16,000 a year: a block that holds one plain bush for an upright guide rod, on the side plate of a rail robot.

Use the rod's axis and the middle of the bush as the datum. The bush is bronze, 20.04 mm outside and 32 mm long, and is pressed in. The plate's face is 14 mm behind the axis. It offers two M5 threads, 17 mm to the left and right of the axis at mid-height, and a 4 mm pin that stands out 4 mm, 17 mm to the right and 12 mm up.

Four such blocks guide two rods of one carrier. The rods are set by the carrier, so each block has to settle to its rod, within about 0.1 mm, before it is fixed for good. It must not drop while the fitter does that. The sideways load at a bush is up to 300 N. In front of the axis there are 16 mm of room.

The outline is the same from top to bottom, and the quantity is high, so I extrude the profile in aluminium with an 18.5 mm hole in it, saw it to 40 mm, bore the hole true to the back face and ream it to 20 mm. A reamer alone would follow the extruded hole, which can lie some tenths of a millimetre off. The bush is pressed in with 4 mm to spare at each end.

The block is 48 mm wide and 28 mm deep, which puts the axis 14 mm from the plate and leaves 4 mm of wall in front of the bore. Screw holes of 5.5 mm at ±17 mm leave 4.25 mm beside it. Their heads sink into counterbores 5 mm deep.

Alignment along the plate comes from play. Toward the plate there is none, so the bore's axis has to be held at 14 ±0.05 mm from the back face; any two blocks then differ by 0.1 mm at most. The pin's hole is 4.3 mm, so the loose block hangs on the pin but can move 0.15 mm each way, and the screws allow 0.25 mm. Once the rod has placed it, the screws hold by friction: two at about 5 kN with a coefficient of 0.15 give 1,500 N against 300 N.

The part in CadQuery (millimetres):

```python
"""Guide block. The rod's axis is Z; the face that bears on the frame looks along +Y."""

import cadquery as cq

BLOCK_SIZE = (48, 40, 28)
BLOCK_SCREW = 17
ROD_BUSH = (16, 20, 32)
BLOCK_PIN_D, BLOCK_PIN_V, BLOCK_FLOAT = 4, 12, 0.3  # each block hangs on a pin, and is tightened once the rod has lined it up
CLEARANCE = {3: 3.4, 4: 4.5, 5: 5.5, 6: 6.6, 8: 9, 16: 17}

BLOCK_COUNTERBORE = (9.5, 5)

width, height, depth = BLOCK_SIZE
result = (
    cq.Workplane("XY")
    .box(width, depth, height)
    .faces(">Z")
    .workplane(origin=(0, 0, 0))
    .hole(ROD_BUSH[1])
    .faces("<Z")
    .edges("%CIRCLE")
    .chamfer(0.5)
    .copyWorkplane(cq.Workplane("XZ", origin=(0, -depth / 2, 0)))
    .pushPoints([(-BLOCK_SCREW, 0), (BLOCK_SCREW, 0)])
    .cboreHole(CLEARANCE[5], *BLOCK_COUNTERBORE)
    .copyWorkplane(cq.Workplane("XZ", origin=(0, -depth / 2, 0)))
    .pushPoints([(BLOCK_SCREW, BLOCK_PIN_V)])
    .hole(BLOCK_PIN_D + BLOCK_FLOAT)
)
```
